In the last stage of a turbopump a smooth 100 mm drum turns at 58,800 rpm, clockwise seen from the inlet, and must drag nitrogen down to a foreline at 8 mbar; design the fixed ring that guides the gas round it. Heights count from the rim of the aluminium base. Below the rim is a 116 mm bore, with the outlet port's upper edge 45.5 mm down; above it is a 126 mm housing bore. A clamped stack presses down 8 mm above the rim, between 121.5 and 123.8 mm across, and its 124 mm centring skirt reaches 1 mm lower. Gas arrives there from blades spanning 85 to 120 mm. The drum ends 44 mm down, grows up to 0.2 mm in radius and shifts 0.1 mm in a landing. The ring must lift out for cleaning and, in a rotor crash, turn rather than lock to the casing. Yearly need: 1,000.

The ring must compress gas against a fast drum without touching it, yet stay free to slip. A 100.8 mm bore leaves 0.4 mm all round; growth and landing use 0.3 mm of that.

Seven right-hand grooves, 1.35 mm deep, carry the gas down as the drum turns clockwise. Measured along the axis they narrow from about 10.5 to 6.5 mm, because the gas takes less room as it is compressed. They run out at both ends, so a lathe can chase them as a multi-start thread. A shallow cone at the top leads gas from the wide blade ring in to the grooves.

I turn it from 6061-T6, which expands with the aluminium base and so keeps its fit. Only a 6 mm land, 115.93 mm across, centres it in the 116 mm bore; the rest is 115.5 mm and lifts out easily. The flange rests on the rim, and a 123.92 mm step takes the stack's skirt. There is no key or pin, so clamping friction alone resists a crash. The body ends 44 mm down, clear of the port.

The model, in CadQuery:

```python
"""Drag stator. Each groove is two lanes of unlike lead, so that it narrows toward the outlet.
Only the stack clamps it: it lifts out for cleaning, and in a crash it slips round and spares the housing's screws.
Drawn upward from its lower end, 44 mm below the base's rim; BASE_Z, STACK_Z and DRAG_Z count from the pump's floor, 130 mm below the rim."""

import cadquery as cq

SLIP, WIDE_SLIP, PLAY, EDGE = 0.04, 0.07, 0.2, 0.5  # centring play on each side of the step and across the land, loose fit, broken edge
LEAD_IN = 2
BASE_Z = 50
BASE_H = 70.5
SPIGOT_H = 9.5
BASE_BORE = 116
STACK_Z = 138
SPACER_D = 126
SPACER_BORE = 121.5
NEST_D = 124
NEST_H = 1.5
DRAG_Z = 86
DRAG_BORE, DRAG_ROOT, DRAG_STARTS, DRAG_W, DRAG_LEADS = 100.8, 103.5, 7, 6, (90, 97)
DRAG_H, DRAG_MOUTH, DRAG_LAND = STACK_Z - DRAG_Z, 2, 6


def half_section(*corners):
    """The outline of a turned piece, as (diameter, height)."""
    return cq.Workplane("XZ").polyline([(d / 2, z) for d, z in corners]).close()


def drag_lane(lead):
    path = cq.Wire.makeHelix(lead, DRAG_H + 2 * DRAG_W, DRAG_ROOT / 2, center=cq.Vector(0, 0, -DRAG_W))
    root = cq.Workplane("XY").cylinder(3 * DRAG_H, DRAG_ROOT / 2).rotate((0, 0, 0), (0, 0, 1), -30)
    return (
        cq.Workplane("XZ")
        .center(DRAG_BORE / 2, -DRAG_W)
        .rect(DRAG_W, DRAG_W)
        .sweep(path, isFrenet=True)
        .intersect(root)
    )


grooved = True

body, land, flange, nest = BASE_BORE - EDGE, BASE_BORE - WIDE_SLIP, SPACER_D - PLAY, NEST_D - 2 * SLIP
ledge = BASE_Z + BASE_H + SPIGOT_H - DRAG_Z
lanes = [drag_lane(lead) for lead in DRAG_LEADS] if grooved else []
stator = half_section(
    (DRAG_BORE, 0), (body - 2 * EDGE, 0), (body, EDGE), (body, ledge - DRAG_LAND - LEAD_IN),
    (land, ledge - DRAG_LAND), (land, ledge), (flange, ledge),
    (flange, DRAG_H - NEST_H), (nest, DRAG_H - NEST_H), (nest, DRAG_H),
    (SPACER_BORE, DRAG_H), (DRAG_BORE, DRAG_H - DRAG_MOUTH),
).revolve(360, (0, 0, 0), (0, 1, 0))
for lane in lanes:
    stator = (
        stator.copyWorkplane(cq.Workplane("XY"))
        .polarArray(0, 0, 360, DRAG_STARTS)
        .cutEach(lambda loc: lane.val().moved(loc))
    )

result = stator
```
